Behind each of two small extension springs in a hand orthosis stands an aluminium post, 10 mm thick, with a 2.8 mm hole on the spring's axis. The piece wanted here anchors the spring to that post: the spring's hook, of 0.4 mm wire, ends 0.5 mm in front of the post's front face and pulls forward with up to 2.8 N, about 75,000 times in the product's life. It has to be fitted from behind, since the slider and its spring occupy the front, and it is worn near sweaty skin. Twenty a year.

The pull is small and always forward, so a hook of wire that bears on the post's rear face is enough. I bend it from 0.7 mm stainless wire. An eye of 1 mm centre-line radius measures 2.7 mm outside and just passes the 2.8 mm hole from behind. The eye turns through 295°, which leaves its end just clear of the shank; at 310° the end would run 0.2 mm into it. The shank runs through the post below the hole's axis, which puts the eye's centre on that axis, in line with the spring.

Behind the post the wire turns down at a right angle and ends 4 mm below the shank, too long to be drawn through the hole. The inside of this bend would cut 0.2 mm into a plain rear edge of the hole. On such an edge the link would stand about 0.4 mm too far back, and only 0.3 mm of the eye would be open in front of the post, too little for the 0.4 mm hook. So I ask the post's designer to countersink the hole's rear edge to 4 mm at 90°; that clears the bend, and the link is drawn to bear on the flat face below it. At the eye, 2.8 N on a 1 mm lever bends the wire with 32 × 2.8 / (π × 0.7³) = 83 MPa, so it will outlast the spring. A drop of epoxy in the hole stops it from turning.

The model, in FreeCAD:

```python
"""Rear link."""

import math

import FreeCAD as App
import Part
from FreeCAD import Vector

BLOCK_L = 90
COIL_WIRE = 0.4
COIL_X = 22
COIL_L = 57.5
LINK_WIRE, LINK_R, LINK_EYE_ANGLE = 0.7, 1, 295  # the eye's end stays just clear of the shank
LINK_TAIL = 4  # the rear link's end lies behind the post
LINK_EYE_GAP = LINK_R - (LINK_WIRE + COIL_WIRE) / 2  # from an eye's centre to the hook in it


def link_corners():
    """The link's corners from its end to its eye, whose centre is the origin; the shank runs along -x, under it."""
    face = COIL_X + COIL_L + LINK_EYE_GAP - BLOCK_L - LINK_WIRE / 2
    return [Vector(face, 0, -LINK_R - LINK_TAIL), Vector(face, 0, -LINK_R), Vector(0, 0, -LINK_R)]


def eye_point(angle):
    """The point of the eye at an angle from +x towards +z."""
    a = math.radians(angle)
    return Vector(LINK_R * math.cos(a), 0, LINK_R * math.sin(a))


tail, corner, eye_start = link_corners()
bend_start = corner - Vector(0, 0, LINK_R)
bend_end = corner + Vector(LINK_R, 0, 0)
bend_mid = corner + Vector(1, 0, -1) * (LINK_R * (1 - math.sqrt(0.5)))

shank = [
    Part.LineSegment(tail, bend_start).toShape(),
    Part.Arc(bend_start, bend_mid, bend_end).toShape(),
    Part.LineSegment(bend_end, eye_start).toShape(),
]
eye = Part.Arc(eye_start, eye_point(-90 + LINK_EYE_ANGLE / 2), eye_point(-90 + LINK_EYE_ANGLE)).toShape()
path = Part.Wire(shank + [eye])

profile = Part.Wire([Part.Circle(tail, Vector(0, 0, 1), LINK_WIRE / 2).toShape()])
link = path.makePipeShell([profile], True, False)

result = link
Part.show(result)
```
